- A counterweight slides inside a steel column, and this part keeps the two apart.
- Weight: 432 x 330 x 760 mm, 850 kg, hung on two chains 17 mm off its middle. Column bore: 489 x 387 mm, unmachined. That leaves 28.6 mm on each side.
- Two sit on each side face, 60 mm from top and bottom.
- Speed 0.9 m/min, a few strokes an hour, dry and out of sight for years. It must not score the column or rattle.
- Metal may never touch the column, even after some wear.
- Needed: 480 a year.

The side load is small. The chains' offset gives 8.34 kN x 17 mm = 142 N m, and over 640 mm between upper and lower shoes that is 220 N. On a face of 101.6 x 76.2 mm this is about 0.03 MPa, so wear is slow.

Acetal slides dry on bare steel and does not score it. Blocks are sawn from bar, which needs no mould. At 27 mm thick they leave 1.6 mm of play a side. As the column's bore is as rolled, a shoe can be shimmed or planed to suit.

Two 11 mm holes, 56 mm apart, take M8 screws in steel sleeves, because acetal creeps under a clamped head. Counterbores of 15 mm leave 14.5 mm of grip. With the sleeve's 1.5 mm collar and the 8 mm head, the screws end 3 mm below the face, and that is the wear allowance.

The model, in CadQuery:

```python
"""Guide shoe."""

import cadquery as cq

SHOE_W = 101.6
SHOE_H = 76.2
SHOE_T = 27
SHOE_SCREWS = 56
SHOE_GRIP = 14.5
SHOE_SINK = 15
SHOE_HOLE = 11
SIDES = (-1, 1)

places = [(s * SHOE_SCREWS / 2, 0) for s in SIDES]

shoe = (
    cq.Workplane("XY")
    .box(SHOE_W, SHOE_H, SHOE_T, centered=(True, True, False))
    .faces(">Z")
    .workplane()
    .pushPoints(places)
    .cboreHole(SHOE_HOLE, SHOE_SINK, SHOE_T - SHOE_GRIP)
)

result = shoe
```
